The lid closes a stapler's magazine from above and keeps the staples down. Datum: its hinge, a 6 mm pin; x forward, z up.

- **Magazine:** channel 13.3 mm wide inside, walls up to z 13.5. Staple crowns reach z 5.8. A 4 mm hole in each wall at x 102, z 9.4 is there to hold the lid shut.
- **Driver blade and nose:** the blade, at x 112.5, has a slot 3.8 mm wide; the nose ahead of it has a notch 4.2 mm wide at the top. The lid must stop the blade's rise there, and be lifted by it for loading, through 65°.
- **Return spring:** inside diameter 10.2 mm, stands on top at x 93.5, 10 to 17 N.
- **Pusher's draw link:** hangs in the lid at x 49.5, z 9.4 by ears of 1.3 × 0.8 mm. Its front bar crosses at x 95 and may rise to z 9.5.

Users see and touch it. Quantity: 100,000 a year.

I fold the lid as an inverted channel, 13.0 mm wide, which leaves 0.15 mm a side in the magazine. Its walls end at z 6.1, just above the crowns, so the strip can't climb. At the rear they drop to form eyes with 6.2 mm holes.

The material is 0.8 mm stainless 304 from a progressive die. Polished, it needs no plating that would eat into the side gaps.

For the catch, a slit frees 32 mm of one wall as a spring finger. A dimple on it, 0.8 mm high with 45° flanks, clicks into the magazine's hole and gives way when pulled.

A tongue, 3.6 mm wide, passes through the blade's slot into the nose's notch. It stops the blade and lets it lift the lid.

A boss 1.4 mm high centres the spring. Holes of 1.7 mm carry the draw link, and notches up to z 9.5 clear its bar.

CAD program (FreeCAD, mm):

```python
"""Lid."""

import FreeCAD as App
import Part
from FreeCAD import Vector
from math import sqrt

PIN_HOLE = 6.2
MAG_TOP = 13.5
CHUTE_FRONT = 112.7
DETENT = (102, 9.4, 4)
THIN = 0.8
TONGUE = 3.6
LID_HALF, LID_LOW, LID_REAR, LID_FINGER, LID_DIMPLE = 6.5, 6.1, 21, (79, 111), (9.2, 1.6, 0.8)
LONG_SLOT = (96.5, 7.9, 3.2)  # front end, height and width
DRAW_PIVOT = (49.5, 9.4)
DRAW_LENGTH = 45.5
DRAW_EAR = 1.3
DRAW_HOLE = 1.7
RETURN_SEATS = (93.5, 95.5)
SPRING_BOSS = (6.6, 3.8, 1.8, 1.4)

X, Y, Z = Vector(1, 0, 0), Vector(0, 1, 0), Vector(0, 0, 1)

# the draw link's front bar, while the lid is closed
DRAW_EARS_X = DRAW_PIVOT[0] + sqrt(DRAW_LENGTH ** 2 - (DRAW_PIVOT[1] - LONG_SLOT[1]) ** 2)


def plate(corners, thickness):
    """A plate from corners (x, y) or (x, y, radius)."""
    points = [Vector(c[0], c[1], 0) for c in corners]
    body = Part.Face(Part.makePolygon(points + points[:1])).extrude(Z * thickness)
    for x, y, radius in (c for c in corners if len(c) == 3):
        middle = Vector(x, y, thickness / 2)
        edge = min(body.Edges, key=lambda e: e.CenterOfMass.distanceToPoint(middle))
        body = body.makeFillet(radius, [edge])
    return body


def side_plate(corners, y, thickness):
    """A plate from corners (x, z) or (x, z, radius), from y towards -y."""
    return plate(corners, thickness).rotated(Vector(), X, 90).translated(Y * y)


def both_sides(corners):
    return corners + [(x, -y, *radius) for x, y, *radius in reversed(corners)]


def rounded_box(length, width, height, corner, axis, radius):
    """A box with rounded edges along that axis."""
    box = Part.makeBox(length, width, height, corner)
    edges = [e for e in box.Edges if abs(e.tangentAt(e.FirstParameter).dot(axis)) > 0.99]
    return box.makeFillet(radius, edges)


def channel(side, half, web, t, radius):
    """A channel along x with that side view. The outer face of its web lies at z = web, and the walls point past z = 0."""
    outer = rounded_box(500, 2 * half, 200, Vector(-250, -half, web - 200), X, radius + t)
    inner = rounded_box(500, 2 * (half - t), 200 - 2 * t, Vector(-250, t - half, web - 200 + t), X, radius)
    view = side_plate(side, half + 1, 2 * (half + 1))
    return outer.cut(inner).common(view)


def emboss(body, form, direction, t):
    """Presses a form out of the sheet, in that direction."""
    return body.fuse(form).cut(form.translated(direction * -t))


flat, free, (root, tip) = LID_HALF - 2 * THIN, MAG_TOP - 2 * THIN - 0.4, LID_FINGER
lid = channel([(LID_REAR, MAG_TOP), (tip, MAG_TOP), (tip, LID_LOW, 1), (LID_REAR + 2, LID_LOW, 3), (2, -5.5, 5.4),
               (-5.5, -5.5, 5.4), (-5.5, 4, 5), (LID_REAR, free, 0.5)], LID_HALF, MAG_TOP, THIN, THIN)
lid = lid.fuse(plate(
    both_sides([(tip - 1, flat), (tip, flat), (tip, TONGUE / 2, 0.4), (CHUTE_FRONT + 2 * THIN, TONGUE / 2, 0.5)]),
    THIN,
).translated(Z * (MAG_TOP - THIN)))

# a slit frees a spring finger
lid = lid.cut(side_plate(
    [(root, free, 0.5), (tip, free), (tip, MAG_TOP), (root, MAG_TOP)],
    -flat,
    LID_HALF,
))

# clicks into the magazine's round hole
z, d, height = LID_DIMPLE
dimple = Part.makeCone(d / 2 + height, d / 2, height, Vector(DETENT[0], -LID_HALF, z), -Y)
lid = emboss(lid, dimple, -Y, THIN)

# the boss has 45 degree walls, and its straight foot stays within the sheet
length, width, radius, height = SPRING_BOSS
boss = rounded_box(
    length + 2 * height, width + 2 * height, height + THIN,
    Vector(RETURN_SEATS[0] - length / 2 - height, -width / 2 - height, MAG_TOP - THIN),
    Z, radius + height,
)
boss = boss.makeChamfer(height, [e for e in boss.Edges if e.BoundBox.ZMin > MAG_TOP])
lid = emboss(lid, boss, Z, THIN)

across = 2 * (LID_HALF + 1)
lid = lid.cut(Part.makeCylinder(PIN_HOLE / 2, across, Vector(0, -across / 2, 0), Y))
lid = lid.cut(Part.makeCylinder(DRAW_HOLE / 2, across, Vector(DRAW_PIVOT[0], -across / 2, DRAW_PIVOT[1]), Y))

# notches over the draw link's front bar
notch_width = DRAW_EAR + 1.5
notch_height = LONG_SLOT[1] + LONG_SLOT[2] / 2 - LID_LOW
lid = lid.cut(rounded_box(
    notch_width, across, 2 * notch_height,
    Vector(DRAW_EARS_X - notch_width / 2, -across / 2, LID_LOW - notch_height),
    Y, 0.6,
))

result = lid.removeSplitter()
Part.show(result)
```
